- Carries a 6 mm stepper motor and the far bearing of its lead screw in a camera lens. 2,000,000 a year.
- Datums: the screw's axis, and the motor's front face, from which lengths run toward the far end.
- Motor face: flat, to be welded on. Two pegs, 0.6 mm across and 0.15 high, stand 2.1 mm from the axis. One points straight away from the lens's land, the other 79° round, on the locating pins' side.
- The screw, 1.55 mm over its crests, is fed through from the motor.
- Far bearing: pressed in from the inside. Spigot 1.62 mm (1.69 over crush ribs) and 0.6 long, flange seat at 13.6 mm.
- Land: 2.6 mm from the axis. Pins of 1.15 mm at 4.4 and 10.3 mm, 0.8 to one side; M2 screw at 4.4 mm, 3.2 to the other.
- A nut of 1.7 mm radius runs along the screw.
- Thrust on the far bearing, away from the motor: 1.5 N, or 4.5 N in a knock.

A flat land and two upright faces make this a U, stamped from 0.6 mm nickel-plated DC01 in a progressive die with two bends. Steel also welds to the motor.

- The web's inner face lies 2.0 mm from the axis and clears the nut by 0.3. The bends' inner radius is 0.3.
- The motor arm is 6 mm wide. Its 2.1 mm hole clears the screw by 0.27 a side. A 0.65 mm round hole locates one peg; a 0.9 x 0.65 slot takes the other and sets the angle.
- The far arm is 4 mm wide, with a 1.6 mm press hole. In a knock its root sees 4.5 × 2.3 / 0.24 = 43 MPa, low for this steel.
- One pin has a round 1.2 mm hole, the other a 1.8 mm slot, so their pitch can vary.
- A lobe of 2.3 mm radius carries the 2.2 mm hole for the M2 screw. An ordinary M2 head, 3.8 mm across and 1.3 high, would reach to 1.48 mm from the axis and stop the nut. So the lens's designer is asked for a screw with a thin head, at most 3.8 across and 0.6 high, which clears the nut by 0.2.
- Shallow notches in the web's edges hide the mismatch where the strip's carrier is cut.

CAD program (CadQuery, mm):

```python
"""Bracket: x across the web, y along the screw from the motor's front face, with the far arm toward -y, z up from the face that lies on the land. The screw's axis is at z = AXIS_H."""

from math import cos, radians, sin
import cadquery as cq

CAN_D = 6.0
TERMINAL_LEAN = 20  # the motor's terminals lean this far toward the web, and its second peg turns with them; the first stays upright
CAN_R = CAN_D / 2
CLAWS = 5
STEP = 360 / (4 * CLAWS)
OUTER_CLAW_ANGLE = 90 - STEP / 2  # of one of the motor's pole claws; the second peg stands opposite it
CUP_PIP_D, CUP_PIP_PLAY, CUP_PIP_AT = 0.6, 0.05, 2.1
CUP_PIP_ANGLES = (-TERMINAL_LEAN, OUTER_CLAW_ANGLE + 180)
BRACKET_T, BRACKET_BEND = 0.6, 0.3
AXIS_H = 2.6
SPAN = 13.0  # between the arms
MOTOR_ARM_R, TIP_ARM_R = CAN_R, 2.0
MOTOR_HOLE_D, TIP_HOLE_D = 2.1, 1.6
SIDE_SLOT_L, SIDE_SLOT_AT = 0.9, 2.0
PIP_HOLE_D = CUP_PIP_D + CUP_PIP_PLAY
WEB_EDGE = 2.3
LOBE_R, LOBE_X, LOBE_Y = 2.3, 3.2, -4.4
FIXING_HOLE_D = 2.2  # M2 clearance, ISO 273 fine; for a thin head, at most 3.8 across and 0.6 high, which clears the nut
DOWEL_D, DOWEL_X, DOWEL_Y = 1.2, -0.8, LOBE_Y
SLOT_L, SLOT_Y = 1.8, -10.3
CARRIER_Y = (-8.6, -11.8)  # mismatch notches, either side of the strip's carrier
MISMATCH_D, MISMATCH_DEPTH = 0.7, 0.1
EDGE_R = 0.3
BRACKET_KNEE = BRACKET_T + BRACKET_BEND
TIP_ARM_Y = -BRACKET_T - SPAN
WEB_Y0, WEB_Y1 = TIP_ARM_Y - BRACKET_T + BRACKET_KNEE, -BRACKET_KNEE
WEB_UPPER_EDGE = [
    (TIP_ARM_R, WEB_Y0), (WEB_EDGE, WEB_Y0 + 0.3, EDGE_R),
    (WEB_EDGE, LOBE_Y - LOBE_R, EDGE_R), (LOBE_X + LOBE_R, LOBE_Y - LOBE_R, LOBE_R - 0.01), (LOBE_X + LOBE_R, LOBE_Y + LOBE_R, LOBE_R - 0.01),
    (WEB_EDGE, LOBE_Y + LOBE_R, EDGE_R), (WEB_EDGE, WEB_Y1 - 0.35, EDGE_R), (MOTOR_ARM_R, WEB_Y1 - 0.35, EDGE_R), (MOTOR_ARM_R, WEB_Y1)]
WEB_LOWER_EDGE = [(-MOTOR_ARM_R, WEB_Y1), (-MOTOR_ARM_R, WEB_Y0 + 1.05, 2 * EDGE_R), (-TIP_ARM_R, WEB_Y0)]
MISMATCH_AT = [(x, y) for x in (WEB_EDGE + MISMATCH_D / 2 - MISMATCH_DEPTH, -MOTOR_ARM_R - MISMATCH_D / 2 + MISMATCH_DEPTH) for y in CARRIER_Y]


def outline(corners):
    """A face through corners, rounded where a radius is given."""
    points = [corner[:2] for corner in corners]
    face = cq.Sketch().polygon(points + points[:1])
    for x, y, *radius in corners:
        if radius:
            face = face.reset().vertices(cq.selectors.NearestToPointSelector((x, y, 0))).fillet(radius[0])
    return face.reset()


def turned(x, y, angle):
    """The point (x, y) turned about the origin."""
    return x * cos(radians(angle)) - y * sin(radians(angle)), x * sin(radians(angle)) + y * cos(radians(angle))


PIP_HOLE_AT = turned(0, CUP_PIP_AT, CUP_PIP_ANGLES[0] - CUP_PIP_ANGLES[1] + 360)

# web
bracket = (
    cq.Workplane("XY")
    .placeSketch(outline(WEB_UPPER_EDGE + WEB_LOWER_EDGE))
    .extrude(BRACKET_T)
    .pushPoints(MISMATCH_AT).circle(MISMATCH_D / 2).cutBlind(BRACKET_T)
    .pushPoints([(LOBE_X, LOBE_Y)]).circle(FIXING_HOLE_D / 2).cutBlind(BRACKET_T)
    .pushPoints([(DOWEL_X, DOWEL_Y)]).circle(DOWEL_D / 2).cutBlind(BRACKET_T)
    .pushPoints([(DOWEL_X, SLOT_Y)]).slot2D(SLOT_L, DOWEL_D, 90).cutBlind(BRACKET_T)
)

for y, side, radius in ((WEB_Y1, 1, MOTOR_ARM_R), (WEB_Y0, -1, TIP_ARM_R)):  # bends
    outer_mid, inner_mid = BRACKET_KNEE * sin(radians(45)), BRACKET_BEND * sin(radians(45))
    bend = (
        cq.Workplane("YZ", origin=(0, y, BRACKET_KNEE))
        .moveTo(0, -BRACKET_KNEE)
        .threePointArc((side * outer_mid, -outer_mid), (side * BRACKET_KNEE, 0))
        .lineTo(side * BRACKET_BEND, 0)
        .threePointArc((side * inner_mid, -inner_mid), (0, -BRACKET_BEND))
        .close()
        .extrude(radius, both=True)
    )
    bracket = bracket.union(bend)

for y, radius, hole in ((0, MOTOR_ARM_R, MOTOR_HOLE_D), (TIP_ARM_Y, TIP_ARM_R, TIP_HOLE_D)):  # arms
    arm = (
        cq.Workplane("XZ", origin=(0, y, AXIS_H))
        .moveTo(-radius, BRACKET_KNEE - AXIS_H)
        .lineTo(radius, BRACKET_KNEE - AXIS_H)
        .lineTo(radius, 0)
        .threePointArc((0, radius), (-radius, 0))
        .close()
        .pushPoints([(0, 0)])
        .circle(hole / 2)
        .extrude(BRACKET_T)
    )
    bracket = bracket.union(arm)

# for the two pegs on the motor's face
peg_holes = (
    cq.Workplane("XZ", origin=(0, 0, AXIS_H))
    .pushPoints([(0, SIDE_SLOT_AT)]).slot2D(SIDE_SLOT_L, PIP_HOLE_D, 90)
    .pushPoints([PIP_HOLE_AT]).circle(PIP_HOLE_D / 2)
    .extrude(BRACKET_T)
)

result = bracket.cut(peg_holes)
```
